A ferrite transformer of about 0.12 kg must stay put on the floor of a carried box, where jolts pull at it with about 3 N. Its core, a closed pair of E shapes, is 42 mm wide, 42 mm tall and 15 mm deep, and stands on a sponge pad that is 6 mm thick when free and holds best when squeezed by a third. Two M3 studs rise 7 mm from the floor, 30 mm either side of the core's middle, in line with its width. Ferrite chips under hard point loads, and a stray field of about 150 kHz surrounds it. The yearly need is 3000.

Squeezing the pad from 6 to 4 mm sets the inside height: 42 + 4 = 46 mm. With the feet pulled flat on the floor, the nuts can't crush the ferrite, because the sponge alone sets the force.

The strap is 1 mm aluminium, 15 mm wide like the core. Magnetic steel would heat more in the stray field. It runs round the core in the plane of the E, so the main flux doesn't pass through the loop that it forms with the floor.

Inside it is 44 mm wide. The 1 mm on each side equals the inside bend radius, which keeps the bends off the core's corners. The feet reach 12 mm outward, with 3.4 mm holes 60 mm apart for the studs. Laser cutting and forming over a mandrel need no press tool.

CAD program (OpenSCAD, mm):

```openscad
// Core strap.

$fn = 96;

CLEAR_M3 = 3.4;
SHEET = 1;
BEND_R = 1;
E_W = 42;
E_H = 21;
E_D = 15;
CUSHION_T = 6;
SQUEEZE = 2;
STRAP_W = E_W + 2 * (BEND_R + SHEET);
STRAP_H = 2 * E_H + CUSHION_T - SQUEEZE + SHEET;
STRAP_FOOT = 12;
STRAP_PITCH = STRAP_W + STRAP_FOOT + 2;

leg = (STRAP_W - SHEET) / 2;
top = STRAP_H - SHEET / 2;
toe = STRAP_W / 2 + STRAP_FOOT;

eps = 0.1;
margin = 10; // surplus around the profile, trimmed off at the toes

// Area below the sheet's middle line, bends rounded, grown by d
module below(d) {
    r = BEND_R + SHEET / 2;
    offset(r = r + d) offset(r = -2 * r) offset(delta = r)
        polygon([
            [-toe - margin, -margin],
            [-toe - margin, SHEET / 2],
            [-leg, SHEET / 2],
            [-leg, top],
            [leg, top],
            [leg, SHEET / 2],
            [toe + margin, SHEET / 2],
            [toe + margin, -margin]
        ]);
}

module profile() {
    intersection() {
        difference() {
            below(SHEET / 2);
            below(-SHEET / 2);
        }
        translate([-toe, -1])
            square([2 * toe, STRAP_H + 2]);
    }
}

module strap() {
    difference() {
        rotate([90, 0, 0])
            linear_extrude(height = E_D, center = true)
                profile();
        for (x = [-STRAP_PITCH / 2, STRAP_PITCH / 2])
            translate([x, 0, -eps])
                cylinder(h = SHEET + 2 * eps, d = CLEAR_M3);
    }
}

strap();
```
